A crank that moves the right one of two disc-gripping jaws. Datum: its pivot; x outward, y rearward, z = 0 at the underside of the nylon carriage it hangs from.

The pivot stub is 13.2 long, tapering from 5.0 to 4.75, with a collar-head screw below. The jaw sits on a face at z 5.5, one ST2.2 screw at (−0.9, 76), its back against x −3.5. A spring, 5 outside and 4 inside, pushes outward at z −3: with 4.6 N at (−1.2, −13.2) while the jaw is shut, and with 5.6 N at (−2.5, −13) when it is open. A cam of glass-filled PBT, turning about an axis along x, at y −8, pushes rearward between x −65.9 and −63.1; radius 5 at rest, 12 at full throw; axis at z −9, or −23 with the carriage raised, when only the radius of 5 faces the crank. Full throw must open the jaw by 7 mm. The shut arm meets a stop at (−41.5, −1.5). A ledge at z −4.1 supports it from y 56 to 83. A tray passes at x −4.5. A steel cheek at x 6.6 is notched from y 51 to 89, where the open arm swings through it. 3,000 yearly.

Three levers meet at the pivot: a horn of 13 mm for the spring, a tail of 63 mm for the cam and an arm of 76 mm for the jaw. The jaw then presses with 4.6 x 13 / 76 = 0.8 N, and full throw turns the crank by 5.8°, which moves the jaw 7.7 mm.

Acetal slides well on the nylon stub, so the pivot needs no bush. The cam's glass fibres wear acetal, but the cam presses with only 5.6 x 13 / 63 = 1.2 N. All three levers are one moulding.

The tail's pad reaches from z −3 down to −25. The cam opens the jaw only with the carriage down, and then touches the pad from z −9 to −18; the pad's last 7 mm are spare. At rest it stands 0.5 mm off the cam, and the stop takes the spring's force. A flange 2.8 mm thick widens toward the hub and keeps the long tail from bending.

The arm is 3.6 mm thick, to pass beside the tray, and 9.5 mm high over most of its length. A round boss at its end takes the jaw's screw, and a 3.4 mm peg holds the spring.

The part in build123d (millimetres):

```python
"""Right arm, drawn shut. Its pivot lies at x = y = 0, but z counts from the table: the carriage's underside is at z = 129.
PIVOT_AT is the pivot's place in the machine. The horn is turned so that it stands square to the spring when the jaw is open."""

from math import asin, atan2, degrees, hypot
from build123d import *

CUT = Mode.SUBTRACT
FINE_DRAFT = 0.6
END_PLAY = 0.5
SMALL_PILOT_D = 1.7
CAM_Y = -84
CAM_BASE_R = 5
CAM_TIP_R = 3
GRIP_LOBE = 9
CARRIAGE_Z = 129
PIVOT_AT, PIVOT_D, HUB_Z, ARM_SPLIT, ARM_X, ARM_T, ARM_TOP = (66.5, -76), 5, 116, 126, 63, 3.6, 134.5
JAW_SCREW_X = 65.6
PAD_X = (0.6, 3.4)
PAD_Z = 104
TAIL_FACE = -1.5
TAIL_BACK = (1.8, 1.2)
TAIL_FLANGE = 8
ARM_UNDER = ARM_SPLIT - 1
SPRING_Y = -89
HORN_X = 64


def outline(points, radius=0):
    """A closed outline through points; a third number rounds that corner."""
    with BuildSketch() as sketch:
        with BuildLine():
            Polyline(*[p[:2] for p in points], close=True)
        make_face()
        for p in points:
            if r := p[2] if len(p) > 2 else radius:
                fillet(sketch.vertices().sort_by_distance((*p[:2], 0))[0], r)
    return sketch.face()


def rectangle(x0, x1, y0, y1, radius=0):
    return outline([(x0, y0), (x1, y0), (x1, y1), (x0, y1)], radius)


def circle(d, at=(0, 0)):
    return Pos(*at) * Face(Wire.make_circle(d / 2))


def rise(face, z0, z1, taper=0, mode=Mode.ADD, plane=Plane.XY):
    """Extrudes a face from z0 to z1 of a plane; with taper, its draft, it narrows on the way."""
    way = 1 if z1 > z0 else -1
    with BuildPart() as feature:
        extrude(face, abs(z1 - z0), dir=(0, 0, way))
        if taper:
            draft(feature.faces().filter_by(lambda f: abs(f.normal_at().Z) < 0.5), Plane(origin=(0, 0, 0), z_dir=(0, 0, way)), taper)
    return put(plane.offset(z0) * feature.part, mode)


def put(shape, mode):
    """Adds a shape to the piece that is being built, or cuts it away; PRIVATE only hands it back."""
    return shape if mode == Mode.PRIVATE else add(shape, mode=mode)


def bore(at, mouth, floor, d, plane=Plane.XY, lead=0.3, drafted=False):
    """A round hole with a lead-in; a long one is drafted."""
    way = 1 if floor > mouth else -1
    rise(circle(d, at), mouth, floor, FINE_DRAFT if drafted or abs(floor - mouth) > 5.5 * d else 0, CUT, plane)
    if lead:
        rise(circle(d + 2 * lead, at), mouth, mouth + way * (lead + 0.1), 45, CUT, plane)


PAD_LEVER, PAD_FACE = PIVOT_AT[0] - PAD_X[1], CAM_Y + CAM_BASE_R + END_PLAY - PIVOT_AT[1]
PAD_THROW = CAM_Y + GRIP_LOBE + CAM_TIP_R - PIVOT_AT[1] - 0.12
JAW_OPEN = degrees(asin(PAD_THROW / hypot(PAD_LEVER, PAD_FACE)) - atan2(PAD_FACE, PAD_LEVER))
PEG = (3.4, 2.5)
side = 1

hub_top, reach, inner = CARRIAGE_Z - 0.2, -PIVOT_AT[1], ARM_X - PIVOT_AT[0]
tip, seat = PAD_X[0] - PIVOT_AT[0], (JAW_SCREW_X - PIVOT_AT[0], reach)
horn = Plane(Rot(0, 0, JAW_OPEN))
horn_x, horn_y = HORN_X - PIVOT_AT[0], SPRING_Y - PIVOT_AT[1]
with BuildPart() as tail:
    front = [(tip, TAIL_BACK[1]), (tip, PAD_FACE), (-PAD_LEVER, PAD_FACE), (-PAD_LEVER + 0.8, TAIL_FACE), (0, TAIL_FACE)]
    rise(outline([(0, TAIL_BACK[0]), *front]), ARM_SPLIT, PAD_Z, FINE_DRAFT)
    # a flange that widens toward the hub keeps the tail from bending under the spring
    rise(outline([(0, TAIL_FLANGE), (inner, TAIL_FLANGE), *front]), ARM_SPLIT, hub_top)
    rise(outline([(tip + 8, PAD_Z - 1), (tip + 22, HUB_Z - 2), (1, HUB_Z + 2), (1, PAD_Z - 1)]), -5, 5, mode=CUT, plane=Plane.XZ)
with BuildPart() as arm:
    add(tail.part)
    rise(circle(PIVOT_D + 3.8), ARM_SPLIT, HUB_Z, FINE_DRAFT)
    rise(circle(PIVOT_D + 3.8), ARM_SPLIT, hub_top)
    rise(rectangle(inner, inner + ARM_T, 2, reach + 6), ARM_UNDER, hub_top)
    rise(rectangle(inner, inner + ARM_T, 7, reach + 6), hub_top, ARM_TOP, FINE_DRAFT)
    rise(circle(5, seat), ARM_UNDER, hub_top)
    rise(circle(5, seat), hub_top, ARM_TOP, FINE_DRAFT)
    bore(seat, ARM_TOP, ARM_SPLIT + 1, SMALL_PILOT_D)
    rise(rectangle(horn_x, horn_x + 3.2, horn_y - 3.2, -3), ARM_SPLIT - 2.8, hub_top, plane=horn)
    rise(circle(PEG[0], (horn_y, ARM_SPLIT)), horn_x + 1, horn_x - PEG[1], plane=Plane(horn.location * Plane.YZ.location))
    rise(circle(PIVOT_D + 0.2), hub_top, HUB_Z, FINE_DRAFT, CUT)
    if side < 0:
        mirror(about=Plane.YZ, mode=Mode.REPLACE)

result = arm.part
```
